A spraying drone's rotor arms are clamped at their roots between two frame plates. This part is the lower half of one clamp.

Datum: the arm tube's axis, at the middle of the clamp.
- Tube: 30 mm outside diameter, thin-walled.
- Lower plate: its inner face lies 19 mm below the axis. It has 3.4 mm holes 10 mm to each side along the tube and 18.5 mm to each side across it.
- Upper half: meets this one across a 0.8 mm gap, centred on the axis. Two M3 bolts come down through it, 18.5 mm to each side of the axis.
- The upper plate's inner face is 19 mm above the axis.
- Load: the rotor lifts with 85 N, 548 mm out from the datum.
- Wet with pesticide and fertiliser.
- 3,600 a year; weight matters.

The rotor puts 85 x 0.548 = 47 N m into the clamp. Over the 38 mm between the plates that becomes 1.2 kN along each plate, or about 0.3 kN for each of four M3 screws.

Every surface but the holes runs along the tube, so the part is extruded in 6061, sawn to 28 mm, drilled and tapped, then anodised. The section is 44 mm wide. A pillar 7 mm wide stands on each side of the tube, and all three threads of a side lie in it, with 2 mm of metal between hole and bore.

Between pillars and middle rib, two flutes 10 mm wide cut the metal down to a 2.5 mm strap round the tube. The rib still carries the strap's crown straight to the plate. The mating face stops 0.4 mm short of the axis, so the bolts squeeze the tube before the halves touch.

CAD program (OpenSCAD, mm):

```openscad
// Socket base, drawn upside down: x runs along the tube's axis, and the face on the lower plate is at z = +19.

$fn = 96;

PLATE_GAP = 38;
SOCKET_L = 28;
SOCKET_W = 44;
SOCKET_SCREWS = [10, 18.5];
CLAMP_GAP = 0.8;
SOCKET_BOLTS = [[0, SOCKET_SCREWS[1]], [0, -SOCKET_SCREWS[1]]];
SOCKET_WALL = 2.5;
SOCKET_FLUTES = [5, 15];
INNER_D = 30;
eps = 0.01;

function corners(x, y) = [[x, y], [-x, y], [-x, -y], [x, -y]];

module flutes() {
    near = SOCKET_FLUTES[0];
    far = SOCKET_FLUTES[1];
    offset(r = 1) offset(delta = -1)
        difference() {
            for (s = [1, -1])
                translate([s * (near + far) / 2, PLATE_GAP / 2])
                    square([far - near, PLATE_GAP], center = true);
            circle(d = INNER_D + 2 * SOCKET_WALL);
        }
}

// A strap round the tube, between two pillars for the screws.
module socket_section() {
    difference() {
        translate([0, (PLATE_GAP + CLAMP_GAP) / 4])
            offset(r = 1)
                square([SOCKET_W - 2, (PLATE_GAP - CLAMP_GAP) / 2 - 2], center = true);
        circle(d = INNER_D);
        flutes();
    }
}

module holes(places, d) {
    for (p = places)
        translate([p[0], p[1], 0])
            cylinder(d = d, h = PLATE_GAP / 2 + eps);
}

bolt_hole = 3;

difference() {
    rotate([90, 0, 90])
        linear_extrude(SOCKET_L, center = true)
            socket_section();
    holes(corners(SOCKET_SCREWS[0], SOCKET_SCREWS[1]), 3);
    holes(SOCKET_BOLTS, bolt_hole);
}
```
